- First arm of a SCARA robot, from shoulder reducer (below) to elbow reducer (above). Datum: shoulder axis, at that reducer's upper face; the elbow is at x = −450.
- Shoulder ring: 142 across; twelve M5 screws on a 132 circle from 0°, reaching 11 past its face; 4 mm pin at −15°.
- Elbow ring: 110 across, face at z = 64; twelve M4 screws on a 102 circle from 15°, reaching 8 past its face; 4 mm pin at 0°. Beside the ring, toward −y, an engraved line on top meets the second arm's when the elbow is at zero.
- Stop bolts: M12 below at (−106, ±36), each with a flange 26 across that bears on the underside, M8 above at (−377, ±18). Lifting eye: M8 above at (−160, −44).
- Room: a stop block passes at z = −8, the second arm at z = 69.5; behind the shoulder, stay within a radius of 115.
- Load at the elbow: 230 N and 70 N m of tilt. A crash puts an estimated 27 kN sideways on one M12 bolt.
- Both ends get covers. 300 a year, with little money for tooling.

Under its working load, stiffness decides this arm, not strength. A closed extrusion in 6063-T6 gives it for the price of a die: 158 wide, 72 high, 581 long. With about 3.5 million mm⁴ it sags some 0.06 mm at the elbow under the given load.

The skins are 12 thick. Each reducer seat is sunk 4, which leaves 8 of thread. The two inner webs stand between the screw circles' rows, so every reducer screw's hole opens into a cell instead of into a web.

The underside is skimmed together with the shoulder seat. The beam then lies on that face while the elbow seat is cut, which keeps the axes parallel.

In a crash the M12 bolt bears on 12 × 12 of skin: 27,000/144 = 188 MPa on average, and more at the hole's mouth, since the blow lands about 8 below the skin. That is near the alloy's yield, so a full-speed blow may mark the thread. The blow also tilts the bolt, by 27 kN × 14 mm = 378 N m about the skin's middle. The bolt's flange takes this on the underside. Near its rim, with a lever of about 11, some 34 kN would stand on only 40 mm² and crush the skin. Spread over half the flange, 209 mm², the lever is 6.3 and the force 60 kN: 287 MPa on the skin, and 154 MPa of shear over the thread's 390 mm², where the alloy yields at about 100. As drawn, the stop does not hold in such a crash. The M12 thread must move into steel: at each stop bolt a pin 20 across and 72 long, of quenched and tempered 42CrMo4, pressed through both skins and tapped from below. The skins' middles are 60 apart, so the lower skin takes 27 × 74/60 = 33 kN on 20 × 12, or 139 MPa, and the upper one 6 kN. The pin is bent to about 550 MPa and yields at about 750. Its bore cuts 3 into the inner web's 5, over a length of 14, which the arm can spare. Four blind M4 holes in each end take the covers.

The model, in build123d:

```python
"""Beam. Origin on the shoulder axis, on the underside: 4 below the brief's datum."""

import math
from types import SimpleNamespace as Sizes
from build123d import *

def tan(angle):
    return math.tan(math.radians(angle))


def polar(radius, angle, x=0.0, y=0.0):
    return (x + radius * math.cos(math.radians(angle)), y + radius * math.sin(math.radians(angle)))


def bolt_circle(pcd, count, start=0.0, x=0.0):
    return [polar(pcd / 2, start + 360 * k / count, x) for k in range(count)]


def both_sides(*points):
    return [(x, side * y) for x, y in points for side in (-1, 1)]


LINK = 450
MARK = Sizes(w=1.5, depth=1, length=12)
PIN_D = 4
DOWEL_FIT = 0.02
EDGE = 0.3
LEAD_IN = 0.5
PITCH = {3: 0.5, 4: 0.7, 5: 0.8, 6: 1, 8: 1.25, 10: 1.5, 12: 1.75, 25: 1.5}
TAP_DRILL = {3: 2.5, 4: 3.3, 5: 4.2, 6: 5, 8: 6.8, 12: 10.2}
DRILL_POINT = 140
GROOVE_R, GROOVE_DEPTH = 1.2, 0.8
END_THREAD = 10
MOTOR_600 = Sizes(watts=600, frame=80, flange=8, pcd=90, screw=5, pilot=70, shaft=19, reach=35, key=(6, 22), end_screw=5, stator=72, brake=0, encoder=28)
MOTOR_400 = Sizes(watts=400, frame=60, flange=7, pcd=70, screw=4, pilot=50, shaft=14, reach=30, key=(5, 18), end_screw=5, stator=68, brake=0, encoder=22)
SHOULDER = Sizes(size=32, ratio=80, motor=MOTOR_600, ring_d=142, ring_from=15, height=44, spline_d=110, cup_d=81, screw=5, sink=5.5, ring_pcd=132, ring_start=0, spline_pcd=100,
                 ring_seal=116, spline_seal=87, adapter_seal=81, motor_seal=74, port=84, deck=14, adapter_d=120, adapter_pcd=108, hub_d=38, hub_pcd=31)
ELBOW = Sizes(size=25, ratio=80, motor=MOTOR_400, ring_d=110, ring_from=14, height=36, spline_d=85, cup_d=61, screw=4, sink=4.5, ring_pcd=102, ring_start=15, spline_pcd=77,
              ring_seal=90, spline_seal=67, adapter_seal=61, motor_seal=54, port=64, deck=10, adapter_d=106, adapter_pcd=94, hub_d=31, hub_pcd=24)
RING_SCREWS = 12
RING_PILOT = 4
BEAM_H = 72
BEAM_REAR = 73
BEAM_FRONT = -LINK - 58
BEAM_BULGE, BEAM_EDGE_Y, BEAM_TOP_R, BEAM_FOOT_R = (79, 31), (75, 73), 11, 6
BEAM_GROOVES = [21 + 5 * k for k in range(4)]
BEAM_SKIN, BEAM_CELL_R, BEAM_CELLS = 12, 1.5, [(-70, -29), (-24, 24), (29, 70)]
CAP_SCREWS = [(side * 67.5, z) for z in (8, 63.5) for side in (-1, 1)]
BUMPERS, BUMPER = both_sides((-106, 36)), Sizes(d=30, h=12, screw=12, length=16, bond=0.05)  # they meet the stop block at 126 degrees, over 8 of their height
ELBOW_STOPS = both_sides((-LINK + 73, 18))  # they meet the stop pads under the second arm at 146 degrees
EYE_HOLE = (-160, -44)  # M8 for the lifting eye, over the centre of mass with the shoulder at 0 and the elbow folded to +145
DOWN = (Align.CENTER, Align.CENTER, Align.MAX)


def on_top(points, z):
    """Places on a face that looks up."""
    return [Location((x, y, z)) for x, y in points]


def beneath(points, z):
    """Places on a face that looks down."""
    return [Location((x, y, z), (180, 0, 0)) for x, y in points]


def on_end(points, x, way):
    """Places (y, z) on a face that looks along x."""
    return [Location((x, y, z), (0, 90 * way, 0)) for y, z in points]


def drill(places, d, depth):
    with Locations(*places):
        Cylinder(d / 2, depth, align=DOWN, mode=Mode.SUBTRACT)


def core_depth(d, thread):
    """A blind hole is drilled three pitches deeper than its thread."""
    return thread + 3 * PITCH[d]


def tap_blind(places, d, thread):
    core, depth = TAP_DRILL[d] / 2, core_depth(d, thread)
    hole = turned([(0, 0), (d / 2, 0), (d / 2, -thread), (core, -thread), (core, -depth), (0, -depth - core / tan(DRILL_POINT / 2))])
    with Locations(*places):
        add(hole, mode=Mode.SUBTRACT)


def lead_in(places, d, size=LEAD_IN):
    with Locations(*places):
        Cone(d / 2, d / 2 + size, size, align=DOWN, mode=Mode.SUBTRACT)


def zero_mark(place):
    """An engraved line, from place toward its +x."""
    with BuildSketch(place) as line:
        SlotCenterPoint((MARK.length / 2, 0), (0, 0), MARK.w)
    extrude(line.sketch, -MARK.depth, mode=Mode.SUBTRACT)


def chamfered(corners):
    """The points of a profile; a third number on a corner is its chamfer."""
    points = []
    for k, (r, z, *size) in enumerate(corners):
        if not size:
            points.append((r, z))
            continue
        for other in (corners[k - 1], corners[(k + 1) % len(corners)]):
            step = size[0] / math.dist((r, z), other[:2])
            points.append((r + (other[0] - r) * step, z + (other[1] - z) * step))
    return points


def turned(corners):
    """A profile of (radius, z) revolved about Z."""
    with BuildPart() as body:
        with BuildSketch(Plane.XZ):
            Polygon(*chamfered(corners), align=None)
        revolve(axis=Axis.Z)
    return body.part


def ring_holes(r, x=0.0):
    return bolt_circle(r.ring_pcd, RING_SCREWS, r.ring_start, x)


def ring_pin(r, x=0.0):
    return [polar(r.ring_pcd / 2, r.ring_start - 180 / RING_SCREWS, x)]


def beam_outline():
    """The outside of the extrusion, as (y, z)."""
    (bulge, level), (foot, top) = BEAM_BULGE, BEAM_EDGE_Y
    with BuildSketch() as outline:
        with BuildLine():
            for side in (-1, 1):
                ThreePointArc((side * foot, 0), (side * bulge, level), (side * top, BEAM_H))
            Line((-foot, 0), (foot, 0))
            Line((-top, BEAM_H), (top, BEAM_H))
        make_face()
        fillet(outline.vertices().group_by(Axis.Y)[-1], BEAM_TOP_R)
        fillet(outline.vertices().group_by(Axis.Y)[0], BEAM_FOOT_R)
    return outline.sketch


def beam_hollows():
    """The extrusion's grooves and cells."""
    flank = max(beam_outline().edges().filter_by(GeomType.CIRCLE), key=lambda e: e.radius * e.center().X)
    centre, reach = flank.arc_center, flank.radius + GROOVE_R - GROOVE_DEPTH
    with BuildSketch() as hollows:
        with Locations(*[(side * (centre.X + math.sqrt(reach**2 - (z - centre.Y) ** 2)), z) for z in BEAM_GROOVES for side in (-1, 1)]):
            Circle(GROOVE_R)
        for y0, y1 in BEAM_CELLS:
            with Locations(((y0 + y1) / 2, BEAM_H / 2)):
                RectangleRounded(y1 - y0, BEAM_H - 2 * BEAM_SKIN, BEAM_CELL_R)
    return hollows.sketch


BEAM_MARK = Location((-LINK, -ELBOW.ring_d / 2 - 5, BEAM_H), -90)

with BuildPart() as beam:
    extrude(Plane.YZ.offset(BEAM_FRONT) * beam_outline(), BEAM_REAR - BEAM_FRONT, dir=(1, 0, 0))
    chamfer(beam.faces().filter_by(Axis.X).edges(), EDGE)
    extrude(Plane.YZ.offset(BEAM_FRONT) * beam_hollows(), BEAM_REAR - BEAM_FRONT, dir=(1, 0, 0), mode=Mode.SUBTRACT)
    drill(beneath([(0, 0)], 0), SHOULDER.ring_d, RING_PILOT)
    lead_in(beneath([(0, 0)], 0), SHOULDER.ring_d)
    drill(beneath(ring_holes(SHOULDER), 0), SHOULDER.screw, BEAM_SKIN)
    drill(beneath(BUMPERS, 0), BUMPER.screw, BEAM_SKIN + BEAM_CELL_R)
    drill(on_top([(-LINK, 0)], BEAM_H), ELBOW.ring_d, RING_PILOT)
    lead_in(on_top([(-LINK, 0)], BEAM_H), ELBOW.ring_d)
    drill(on_top(ring_holes(ELBOW, -LINK), BEAM_H), ELBOW.screw, BEAM_SKIN)
    drill(on_top(ELBOW_STOPS + [EYE_HOLE], BEAM_H), 8, BEAM_SKIN)
    drill(beneath(ring_pin(SHOULDER), 0) + on_top(ring_pin(ELBOW, -LINK), BEAM_H), PIN_D - DOWEL_FIT, BEAM_SKIN)
    zero_mark(BEAM_MARK)
    tap_blind(on_end(CAP_SCREWS, BEAM_FRONT, -1) + on_end(CAP_SCREWS, BEAM_REAR, 1), 4, END_THREAD)

result = beam.part
```
